Two things swing on this post inside an oil-filled compass capsule: the magnetic needle on its tip, and a slope pointer on its shank.

All heights are from the bottom of the blind hole it stands in, in mm. The hole is Ø1 and 1.4 deep, in clear acrylic that cracks under a press fit. The pointer is film, 0.25 thick with a Ø1.15 hole, and lies on a face at 1.6. It must turn freely but not climb toward the needle.

The needle's jewel has a 90° cup with an R0.2 bottom, which must rest at 5.9. Its hub has a Ø1.8 bore that reaches down to 3.7. The needle must swing freely at 5° of tilt, and may lift 0.9 when the compass is turned over. Friction decides how true it points. 50,000 a year.

A needle that points true needs a hard, smooth, fine tip. I take 420 stainless steel, turned from bar, hardened, ground and polished. It is magnetic, so it is demagnetised; standing on the needle's axis, it then favours no direction.

The tip is a 60° cone with a 0.1 mm radius, half that of the jewel's cup, so it settles at the bottom. The cone leaves 15° each side in the cup. The 0.95 mm shank has 0.42 of room in the hub's bore, 2.2 below the tip, which allows about 11°. Both are well past 5°.

The shank also carries the pointer, with 0.1 play a side. A keeper, Ø2.2 and 0.4 thick, is turned in one piece with the post. It starts at 2.05, which leaves the film 0.2 to float. The foot goes into its hole with 0.05 to spare for adhesive, so the acrylic is not stressed.

CAD program (FreeCAD, mm):

```python
"""Pivot."""

import math

import FreeCAD as App
import Part
from FreeCAD import Vector

CLOSE_PLAY = 0.2
CAPSULE_Z = 1.7
PANE_T = 1
NEEDLE_Z = 6.7
HUB_H = 2.4
JEWEL_H = 1.2
JEWEL_CUP = 0.7
JEWEL_Z = NEEDLE_Z + HUB_H - JEWEL_H
PIVOT_D = 0.95
PIVOT_ANGLE = 60
PIVOT_R = 0.1
PIVOT_Z = CAPSULE_Z + PANE_T
PIVOT_L = JEWEL_Z + JEWEL_CUP - PIVOT_Z
ARM_T = 0.25
COLLAR_Z = 3.3
COLLAR_T = 1
KEEPER_D = 2.2
KEEPER_T = 0.4
ARM_Z = COLLAR_Z + COLLAR_T
KEEPER_Z = ARM_Z + ARM_T + CLOSE_PLAY


def tip(angle):
    """The point of the rounded tip's profile at that angle above level."""
    a = math.radians(angle)
    return Vector(PIVOT_R * math.cos(a), 0, PIVOT_L - PIVOT_R + PIVOT_R * math.sin(a))


half_angle = PIVOT_ANGLE / 2
tip_start = tip(half_angle)
shoulder_z = tip_start.z - (PIVOT_D / 2 - tip_start.x) / math.tan(math.radians(half_angle))

top = Vector(0, 0, PIVOT_L)
sides = Part.makePolygon([
    top,
    Vector(0, 0, 0),
    Vector(PIVOT_D / 2, 0, 0),
    Vector(PIVOT_D / 2, 0, shoulder_z),
    tip_start,
])
tip_arc = Part.Arc(tip_start, tip((half_angle + 90) / 2), top).toShape()
profile = Part.Face(Part.Wire(sides.Edges + [tip_arc]))
pivot = profile.revolve(Vector(0, 0, 0), Vector(0, 0, 1), 360)

keeper = Part.makeCylinder(KEEPER_D / 2, KEEPER_T, Vector(0, 0, KEEPER_Z - PIVOT_Z))

result = pivot.fuse(keeper)
Part.show(result)
```
